On each side of a camera mount, a lifting arm needs a pivot that can be put in from outside once the arm is in place. Measured outward from the middle plane, the arm's 3 mm plate lies from 11 to 14 mm with a 6 mm plain bush in it, and the mount's aluminium cheek from 14.5 to 20.5 mm, with room for a hole of up to 8 mm. A link swings past at 29 mm. The arm turns through 44 degrees, slowly, and loads each pivot with up to 700 N across. It gets wet with sewage; 240 pieces a year.

The pivot has to enter through the cheek and stay there, so I make it a short shoulder screw, turned from 304 stainless.

Its tip is a 5.99 mm journal, 4 mm long, which reaches through the plate's bush. The load acts about 2 mm from the cheek, so it bends the journal with 700 × 2 = 1400 N mm, or 66 MPa. The bush sees 700 / (6 × 3) = 39 MPa.

Behind the journal comes an M8 x 1 thread. It is larger than the journal, so the tip passes freely through the cheek, and the fine pitch gets three full turns into the short length. A relief under the head lets the 14 mm head pull up flat on the cheek. The arm rocks on the journal and could work the screw loose, so its thread is set with medium threadlocker, kept off the journal.

The head is only 2 mm high and ends at 22.5 mm, well inside the link. A 3 mm hexagon socket drives it.

CAD program (FreeCAD, mm):

```python
"""Arm pin."""

import math

import FreeCAD as App
import Part
from FreeCAD import Vector

Z = Vector(0, 0, 1)

EDGE = 0.3  # turned edges are broken by this
ARM_X = 11
CHEEK_X = (14.5, 20.5)
LINK_JOURNAL = 5.99


def turned(*corners):
    """A turned piece from half its section: corners (r, z)."""
    points = [Vector(r, 0, z) for r, z in corners]
    face = Part.Face(Part.makePolygon(points + points[:1]))
    return face.revolve(Vector(0, 0, 0), Z, 360)


def hexagon(flats, z):
    radius = flats / math.sqrt(3)
    points = [Vector(radius * math.cos(math.radians(60 * k)), radius * math.sin(math.radians(60 * k)), z) for k in range(6)]
    return Part.Face(Part.makePolygon(points + points[:1]))


def drill(d, depth, z):
    """A pointed drill that goes down from z."""
    return turned((0, z), (d / 2, z), (d / 2, z - depth), (0, z - depth - d / 2 * math.tan(math.radians(20))))


inner, outer = CHEEK_X
pin = turned(
    (0, ARM_X - 0.5),
    (LINK_JOURNAL / 2 - EDGE, ARM_X - 0.5), (LINK_JOURNAL / 2, ARM_X - 0.5 + EDGE),
    (LINK_JOURNAL / 2, inner), (3.3, inner), (4, inner + 0.7), (4, outer - 2.2),
    (3.3, outer - 1.5), (3.3, outer),
    (7 - EDGE, outer), (7, outer + EDGE),
    (7, outer + 2 - EDGE), (7 - EDGE, outer + 2),
    (0, outer + 2),
)
pin = pin.cut(hexagon(3, outer + 2).extrude(Z * -2.5)).removeSplitter()
pin = pin.cut(drill(3, 3, outer + 2)).removeSplitter()

result = pin
Part.show(result)
```
